Drive wheel, without its tyre, for a 370 g classroom robot. Children push it on and pull it off by hand.

Interfaces, from the shaft's shoulder outward:
- Shaft: a hexagon 5.13 mm across flats at the shoulder, tapering to 5.0 at 7.3 mm, and 9 mm long in all. Two spring barbs catch just beyond 7.3 mm and stand 0.35 mm out of the flats.
- Tyre: rubber, 9.4 mm wide, stretched over a 44 mm seat. Its inner bead is 0.6 mm high with 45° sides and starts 1.6 mm from each edge. Two opposite gaps of 3.1 mm in the bead can take a drive.

Duty:
- Torque up to 0.18 N m when a hand holds the tyre; floor load 1.5 N.
- Other kit parts can be bolted to the outer face with M3 screws on a 20 mm circle, with the nuts held from turning.
- Indoor use; 40,000 a year.

Seat, spokes and nut pockets all come out of one mould in ABS. Two slides form the tyre's channel.

The hub's hexagon follows the shaft's taper with 0.05 mm of play and has a 0.3 mm lead-in. At 7.3 mm it opens at 45° to 5.9 mm across flats, where the barbs spring out. The slope lets a firm pull press them in again. The flats press squarely on each other close to the corners, where the lever is half a flat's length, 1.44 mm: the full torque is 181/1.44 = 126 N there, shared by six, or 21 N each.

The rim is 44 mm outside and 40.6 mm inside. Its channel is 0.6 mm deep between 1.6 mm flanges, and two 3 mm bars across it drive the tyre through the gaps in its bead.

A 2.6 mm web at the outer side is cut into eight spokes, 7.6 mm wide. Ribs 1.5 mm high edge the windows and stiffen the spokes. At the root of each spoke a hexagon pocket, 5.7 mm across flats and 2.8 mm deep, holds an M3 nut from inside.

The model, in FreeCAD:

```python
"""Wheel."""

import math
import FreeCAD as App
import Part
from FreeCAD import Vector

HOLE = 3.2  # clearance for M3
DRAFT, LEAD_IN = 0.5, 0.3
PLAY = 0.1
SHAFT_AF = 5
GRIP_L = 7.3
SEAT_TAPER = 2 * GRIP_L * math.tan(math.radians(DRAFT))  # shaft and seat are so much wider at the shoulder
RIM_D, RIM_BORE, RIM_W = 44, 40.6, 9.4
BEAD_H, FLANGE_W, KEY_W = 0.6, 1.6, 3  # the tyre's inner bead lies between the rim's flanges and two keys
WEB_T, SPOKES, SPOKE_W, GROOVE_W, SPOKE_RIB_H = 2.6, 8, 7.6, 2.3, 1.5
WINDOW_R, CENTRE_R, HUB_D, HUB_BLEND, HUB_AF, HUB_MOUTH_AF = 11.8, 3.9, 9.4, 1.5, SHAFT_AF + 0.05, 5.9
NUT_CIRCLE_R, NUT_POCKET_AF, NUT_POCKET_DEPTH = 10, 5.7, 2.8
UP = Vector(0, 0, 1)


def hexagon(across_flats, x, z):
    radius = across_flats / 2 / math.cos(math.radians(30))
    angles = [math.radians(60 * i) for i in range(6)]
    corners = [Vector(x + radius * math.cos(a), radius * math.sin(a), z) for a in angles]
    return Part.makePolygon(corners + corners[:1])


def turned(*profile):
    """A solid of revolution about z from its (radius, height) corners."""
    corners = [Vector(r, 0, z) for r, z in profile]
    return Part.Face(Part.makePolygon(corners + corners[:1])).revolve(Vector(0, 0, 0), UP, 360)


def around(shape, start=0):
    """Copies of a shape about z, one for each spoke."""
    return [shape.rotated(Vector(0, 0, 0), UP, start + i * 360 / SPOKES) for i in range(SPOKES)]


def drafted(corners, z, height, angle):
    """A prism on counterclockwise corners whose sides lean inwards, with a cone at each re-entrant corner."""
    inset, lift = height * math.tan(math.radians(angle)), Vector(0, 0, height)
    base = [Vector(x, y, z) for x, y in corners]
    count = len(base)
    normals = [UP.cross(base[(i + 1) % count] - base[i]).normalize() for i in range(count)]
    faces = [Part.Face(Part.makePolygon(base + base[:1]))]
    arrive, leave, arcs = [], [], []
    for i, corner in enumerate(base):
        before, after = normals[i - 1], normals[i]
        middle = before + after
        if before.cross(after).z > 0:
            point = corner + lift + middle * (inset / (1 + before.dot(after)))
            arrive.append(point)
            leave.append(point)
            arcs.append(None)
        else:
            arrive.append(corner + lift + before * inset)
            leave.append(corner + lift + after * inset)
            middle.normalize()
            arcs.append(Part.Arc(arrive[i], corner + lift + middle * inset, leave[i]).toShape())
            turn = math.degrees(before.getAngle(after))
            faces += Part.makeLine(corner, leave[i]).revolve(corner, UP, turn).Faces
    outline = []
    for i in range(count):
        j = (i + 1) % count
        faces.append(Part.Face(Part.makePolygon([base[i], base[j], arrive[j], leave[i], base[i]])))
        if arcs[i]:
            outline.append(arcs[i])
        outline.append(Part.makeLine(leave[i], arrive[j]))
    faces.append(Part.Face(Part.Wire(outline)))
    return Part.makeSolid(Part.Shell(faces))


def between_spokes(offset, inner, outer):
    """Corners of the wedge about +x whose sides run at this offset from two neighbouring spokes, cut off at inner and outer."""
    half = math.radians(180 / SPOKES)
    near, far = (x * math.tan(half) - offset / math.cos(half) for x in (inner, outer))
    return [(inner, -near), (outer, -far), (outer, far), (inner, near)]


def rim_channel():
    """The tyre's seat: a shallow channel between two flanges, interrupted on +y and -y by two keys that drive the tyre."""
    floor, outside = RIM_D / 2 - BEAD_H, RIM_D / 2 + BEAD_H
    channel = turned(
        (floor, FLANGE_W + BEAD_H),
        (outside, FLANGE_W - BEAD_H),
        (outside, RIM_W - FLANGE_W + BEAD_H),
        (floor, RIM_W - FLANGE_W - BEAD_H),
    ).rotated(Vector(0, 0, 0), UP, 90)  # the seam lies within a key
    return channel.cut(Part.makeBox(KEY_W, 2 * RIM_D, RIM_W, Vector(-KEY_W / 2, -RIM_D, 0)))


rim, bore, web, top, gap = RIM_D / 2, RIM_BORE / 2, RIM_W - WEB_T, RIM_W + SPOKE_RIB_H, 180 / SPOKES
slope = math.tan(math.radians(2 * DRAFT))
taper, step = web * slope, (HUB_MOUTH_AF - HUB_AF) / 2

# hub and web, reaching a little into the rim
web_r = bore + BEAD_H
wheel = turned((0, 0), (HUB_D / 2 - taper, 0), (HUB_D / 2, web), (web_r, web), (web_r, RIM_W), (0, RIM_W))
hub_root = [e for e in wheel.Edges if isinstance(e.Curve, Part.Circle) and abs(e.Curve.Radius - HUB_D / 2) < 1e-6]
wheel = wheel.makeFillet(HUB_BLEND, hub_root)

# windows
window = drafted(between_spokes(SPOKE_W / 2, WINDOW_R, rim), web, WEB_T, 2 * DRAFT)
wheel = wheel.cut(around(window, gap))

ring = turned((bore + taper, 0), (rim, 0), (rim, RIM_W), (bore - WEB_T * slope, RIM_W))
wheel = wheel.fuse(ring.cut(rim_channel())).removeSplitter()

# a V-shaped rib round each window leaves a groove along each spoke
outer, inner = between_spokes(GROOVE_W / 2, CENTRE_R, rim), between_spokes(SPOKE_W / 2 - PLAY, WINDOW_R - PLAY, rim)
rib = drafted(
    [outer[0], outer[1], inner[1], inner[0], inner[3], inner[2], outer[2], outer[3]], RIM_W, SPOKE_RIB_H, 3
)
rib = rib.common(Part.makeCone(bore - PLAY, bore - SPOKE_RIB_H, SPOKE_RIB_H, Vector(0, 0, RIM_W)))
wheel = wheel.fuse(around(rib, gap)).removeSplitter()

# pockets for M3 nuts
pocket = Part.Face(hexagon(NUT_POCKET_AF, NUT_CIRCLE_R, web)).extrude(Vector(0, 0, NUT_POCKET_DEPTH))
wheel = wheel.cut(around(pocket))
hole = Part.makeCylinder(HOLE / 2, top, Vector(NUT_CIRCLE_R, 0, web))
wheel = wheel.cut(around(hole))

# lead-in, seat, and a 45 degree step for the shaft's barbs
sections = [
    hexagon(across_flats, 0, z)
    for z, across_flats in (
        (0, HUB_AF + SEAT_TAPER + 2 * LEAD_IN),
        (LEAD_IN, HUB_AF + SEAT_TAPER),
        (GRIP_L, HUB_AF),
        (GRIP_L + step, HUB_MOUTH_AF),
        (RIM_W, HUB_MOUTH_AF + PLAY),
    )
]
wheel = wheel.cut(Part.makeLoft(sections, True, True))

result = wheel.removeSplitter()
Part.show(result)
```
